An oil pump's chamber, open at one end, needs closing against 2.2 bar while a steel rotor and a laminate vane turn against the closing face with 0.03 mm of clearance. Measured from the shaft axis, the chamber and its ports reach out to 20.5 mm on a flat iron boss 50 mm across, which has M3 threads at radius 21 mm, at 45°, 165° and 285°. The wall of the surrounding oil case stands only 4 mm from the boss. The piece sits in mineral oil at up to 90 °C, and 3,000 are made each year.

With 4 mm to the case wall, a plain flat disc is enough: 52 mm across and 2.9 mm thick, which leaves 1.1 mm free. Three countersunk M3 screws lie flush, since raised heads would touch the wall.

Pressure lifts the disc with 0.22 N/mm² x 1,320 mm² = 290 N, about 100 N a screw. Held only at the screws, its middle bows outward by an estimated 0.01 mm, a third of the rotor's clearance.

C45 sheet is stiff and stands the rubbing of rotor and vane. The outline is laser-cut and the holes are drilled and countersunk. The rotor's side is then ground flat, because sheet as delivered is not flat enough for a 0.03 mm gap. No seal is needed, as a slight leak only returns to the sump.

CAD program (build123d, mm):

```python
"""Oil pump cover."""

from collections import namedtuple
from math import cos, radians, sin, tan
from build123d import *

DOWN = (0, 0, -1)
BASE = (Align.CENTER, Align.CENTER, Align.MIN)
Bore = namedtuple("Bore", "at way d depth kind", defaults=["drill"])  # kind: drill, flat, ream, tap or sink
PITCH = {2.5: 0.45, 3: 0.5, 4: 0.7, 5: 0.8, 6: 1, 8: 1, 12: 1.5, 14: 1.5}


def polar(r, angle):
    return r * cos(radians(angle)), r * sin(radians(angle))


def slope(length, angle):
    return length * tan(radians(angle))


OIL_LID_D = 52
OIL_LID_T = 2.9
OIL_TURN = -15
OIL_SCREWS = [polar(21, OIL_TURN + a) for a in (60, 180, 300)]
OIL_LID_HOLES = [h for p in OIL_SCREWS for h in (Bore((*p, OIL_LID_T), DOWN, 3.4, 4), Bore((*p, OIL_LID_T), DOWN, 6.8, 3.4, "sink"))]


def facing(at, way):
    return Plane(at, z_dir=way).location


def turned(points):
    """A solid of revolution about z."""
    with BuildPart() as solid:
        with BuildSketch(Plane.XZ) as outline:
            Polygon(*[p[:2] for p in points], align=None)
            for r, z, corner in (p for p in points if len(p) == 3):
                fillet(outline.vertices().sort_by_distance((r, z, 0))[0], corner)
        revolve(axis=Axis.Z)
    return solid.part


def pilot(hole):
    """Diameter and depth of the drill that makes a hole, or goes before its tap or reamer."""
    if hole.kind == "tap":
        return hole.d - PITCH[hole.d], hole.depth + 2 * PITCH[hole.d]
    return (round(hole.d - 0.2, 1), hole.depth + 1) if hole.kind == "ream" else (hole.d, hole.depth)


def drill(holes):
    for hole in holes:
        d, depth = pilot(hole)
        outline = [(0, 0), (hole.d / 2, 0), (hole.d / 2, hole.depth), (d / 2, hole.depth), (d / 2, depth), (0, depth + slope(d / 2, 20) * (hole.kind != "flat"))]
        outline = [(0, 0), (hole.d / 2, 0), (0, hole.depth)] if hole.kind == "sink" else list(dict.fromkeys(outline))
        add(facing(hole.at, hole.way) * turned(outline), mode=Mode.SUBTRACT)


with BuildPart() as lid:
    Cylinder(OIL_LID_D / 2, OIL_LID_T, align=BASE)
    drill(OIL_LID_HOLES)

result = lid.part
```
